Two outward-opening leaves of a bicycle shed need something to shut against at the bottom, and their bolt needs somewhere to go. Positions are from the middle of the doorway, the front face of the door posts and the slab.

- Post fronts, 0.8 mm thick, start at ±613; screws at ±624, 6 high. Post lips reach in to ±600 with their back faces 21.8 deep; screws at ±607, 20.5 high. The lips start 14 high, and the 5 mm hems turned back from their edges start 32 high.
- The leaves' lower edges are 19 high. Their inner faces must stop 21.8 deep.
- A 6 mm bolt comes down at 35 to the right, 12.4 deep, to 2.5 above the slab. The leaf may hang 6 mm to either side. The bolt pulls forward with 100 N.
- Corner plates screw on from behind, 32 deep, at ±548 and ±578, 23.5 high. Seats for two wheel channels do so at ±180 and ±220, 11 high.
- Bicycles of 25 kg roll across it, in the wet.
- Yearly need: 20,000.

One stepped section can be sill, door stop and bolt keeper together. I roll it from 0.8 mm galvanised strip, 1,264 mm long.

The tread is 13 mm above the slab, 6 under the leaves. Behind it a riser at 21.8 goes up to 30, so it overlaps the leaves by 11 mm and stops them. The rear wall drops to the slab at 32 deep and ends in a 12 mm foot; it takes the corner plates and the channel seats.

The bolt enters a slot of 18 x 9 mm in the tread. With a 6 mm bolt that leaves 6 to either side and 1.5 fore and aft. Its pull bears with 100 / (6 x 0.8) = 21 MPa.

Beyond ±613 everything is notched away except the lower front riser, which runs on behind the posts' faces to take their foot screws. Twelve 3 mm pilots serve the tapping screws.

The model, in OpenSCAD:

```openscad
// Threshold. From the middle of the doorway, the posts' front face and the slab:
// x runs inward, y up and z to the right, seen from outside.

$fn = 96;

SKIN = 0.3;
TRIM = 0.6;  // door channels, braces, guides and roof trims
FRAME = 0.8;  // rails, posts, beams and rack
PILOT = 3;
RIB = 10;
LEDGE = RIB + SKIN;
WALL_X = 644;  // half the shed's width, over its ribbed walls
INNER_X = WALL_X - LEDGE - FRAME;  // inside the rails
BASE_H = 30;
BASE_SCREW_Z = 23.5;
REAR_RAIL_END = 632;
FOOT_SCREW_Z = 6;
GUSSET_HOLES = [55, 85];
JAMB_X = 613;
// the step that the leaves shut against
STOP_Y = 21.8;
TREAD = 13;
SILL_Y = 32;
JAMB_FACE_SCREW = 624;
JAMB_LIP_SCREW = [607, 20.5];
DOOR_GAP = 3;
SPACER = 15;
DOOR_T = TRIM + SKIN + SPACER;
HINGE_X = 618;
SHUT = -atan((STOP_Y - DOOR_T - TRIM) / (HINGE_X - DOOR_GAP));
LOCK_X = 50;
THROW = 15;
ROD_Z = 7.4;
KEEP = [18, 9];  // the slot that the bolt enters: the leaf may hang 6 to either side
RACK_X = 200;
RACK_Z = 21;
SEAT_HOLES = [20, 18, 10];

// corners of the section: x, y, bend radius
THRESHOLD = [
    [SILL_Y - 12, 0, 0],
    [SILL_Y, 0, 2 * FRAME],
    [SILL_Y, BASE_H, 2 * FRAME],
    [STOP_Y, BASE_H, 2 * FRAME],
    [STOP_Y, TREAD, FRAME],
    [FRAME, TREAD, 2 * FRAME],
    [FRAME, 0, 0],
];
INSIDE = [
    [2 * FRAME, 0, 0],
    [2 * FRAME, TREAD - FRAME, FRAME],
    [STOP_Y + FRAME, TREAD - FRAME, 2 * FRAME],
    [STOP_Y + FRAME, BASE_H - FRAME, FRAME],
    [SILL_Y - FRAME, BASE_H - FRAME, FRAME],
    [SILL_Y - FRAME, FRAME, FRAME],
    [SILL_Y - 12, FRAME, 0],
];

SIDES = [-1, 1];
KEEP_AT = [LOCK_X - THROW, ROD_Z + (HINGE_X - LOCK_X + THROW) * sin(-SHUT)];

function xy(p) = [p[0], p[1]];
function toward(p, q) = (xy(q) - xy(p)) / norm(xy(q) - xy(p));

// The arc that rounds the square corner p, between its neighbours.
function bend(before, p, after, steps = $fn / 4) =
    let (a = toward(p, before), b = toward(p, after), r = p[2])
    r == 0
        ? [xy(p)]
        : [for (i = [0:steps])
            let (t = 90 * i / steps)
            xy(p) + r * (a * (1 - sin(t)) + b * (1 - cos(t)))];

module section() {
    corners = concat(THRESHOLD, INSIDE);
    n = len(corners);
    polygon([
        for (i = [0:n - 1])
            each bend(corners[(i + n - 1) % n], corners[i], corners[(i + 1) % n])
    ]);
}

// Holes through the upright wall near x, at these (height, length) spots.
module punch(x, spots, d) {
    for (spot = spots)
        translate([x, spot[0], spot[1]])
            rotate([0, 90, 0])
                cylinder(h = 8, d = d, center = true);
}

// only the front riser runs on behind the jambs
module notch() {
    translate([0, 0, JAMB_X])
        linear_extrude(WALL_X - JAMB_X)
            polygon([[0, TREAD - 2], [5, TREAD - 2], [5, -1], [40, -1], [40, 40], [0, 40]]);
}

// the slot for a shoot bolt
module keep() {
    translate([KEEP_AT[1], TREAD, KEEP_AT[0]])
        rotate([90, 0, 0])
            hull()
                for (s = SIDES)
                    translate([0, s * (KEEP[0] - KEEP[1]) / 2, 0])
                        cylinder(h = 4, d = KEEP[1], center = true);
}

jamb_foot = [for (s = SIDES) [FOOT_SCREW_Z, s * JAMB_FACE_SCREW]];
lip_foot = [for (s = SIDES) [JAMB_LIP_SCREW[1], s * JAMB_LIP_SCREW[0]]];
gusset_screws = [for (s = SIDES, d = GUSSET_HOLES) [BASE_SCREW_Z, s * (INNER_X - d)]];
seat_screws = [for (s = SIDES, e = SIDES) [RACK_Z - SEAT_HOLES[2], s * RACK_X + e * SEAT_HOLES[0]]];

difference() {
    linear_extrude(2 * REAR_RAIL_END, center = true)
        section();

    notch();
    mirror([0, 0, 1])
        notch();

    punch(0, jamb_foot, PILOT);
    punch(STOP_Y, lip_foot, PILOT);
    punch(SILL_Y, concat(gusset_screws, seat_screws), PILOT);

    keep();
}
```
